Lab staff lift a loaded vial tray off its turntable with this, several times a day, often in gloves.

- The tray weighs up to 3.6 kg. Allow three times that for a snatch.
- It stands on two seats 76 mm apart, symmetrical about the table's axis. Each seat is a round socket 6.1 mm across and 2 mm deep.
- An M4 screw comes up through the middle of each seat and reaches 5 mm above its floor.
- The tray turns under a fixed hood. From 25 mm above the seats' floors upwards, everything must stay within 43 mm of the axis.
- At least two fingers must fit under it.
- It is washed with the tray.
- Yearly need: 100.

A bent rod does this with one piece and no welds. The sockets take a 6 mm rod, and I check that it is enough. A snatch is 3 × 3.6 × 9.81 = 106 N. Taken as a simple beam over 76 mm, that gives 106 × 76/4 = 2,010 N mm, and on a section modulus of 21.2 mm³ it makes 95 MPa, under half the yield of 304.

The rod's centreline rises 29 mm, which leaves 26 mm under the bar and 70 mm between the legs for fingers. The outer faces of the legs turn at a radius of 41 mm, 2 mm inside the hood.

The bends have a centreline radius of 6 mm. That is tight for this rod, so it is bought annealed. Both ends are drilled and tapped M4, 7 mm deep, after bending and in a jig, so that the two holes stay parallel and 76 apart. Polishing leaves nothing for dirt to hold on to.

The part in CadQuery (millimetres):

```python
"""Handle."""

import cadquery as cq

SIDES = (-1, 1)
PITCH = {2.5: 0.45, 3: 0.5, 4: 0.7, 5: 0.8, 6: 1, 8: 1.25}  # ISO metric coarse

HANDLE_D, HANDLE_SPAN, HANDLE_H, HANDLE_R, HANDLE_THREAD = 6, 76, 29, 6, 7


def bore(body, d, depth, places):
    """A hole up from the foot plane at each place."""
    return body.cut(cq.Workplane("XY").pushPoints(places).circle(d / 2).extrude(depth))


def tap(body, d, depth, places):
    """A thread into the face at each place, with the tap drill's run-out below it."""
    body = bore(body, d, depth, places)
    return bore(body, d - PITCH[d], depth + 2 * PITCH[d], places)


half = HANDLE_SPAN / 2
path = (
    cq.Workplane("YZ")
    .moveTo(-half, 0)
    .lineTo(-half, HANDLE_H - HANDLE_R)
    .tangentArcPoint((-half + HANDLE_R, HANDLE_H), relative=False)
    .lineTo(half - HANDLE_R, HANDLE_H)
    .tangentArcPoint((half, HANDLE_H - HANDLE_R), relative=False)
    .lineTo(half, 0)
)
handle = cq.Workplane("XY").center(0, -half).circle(HANDLE_D / 2).sweep(path)
handle = tap(handle, 4, HANDLE_THREAD, [(0, s * half) for s in SIDES])

result = handle
```
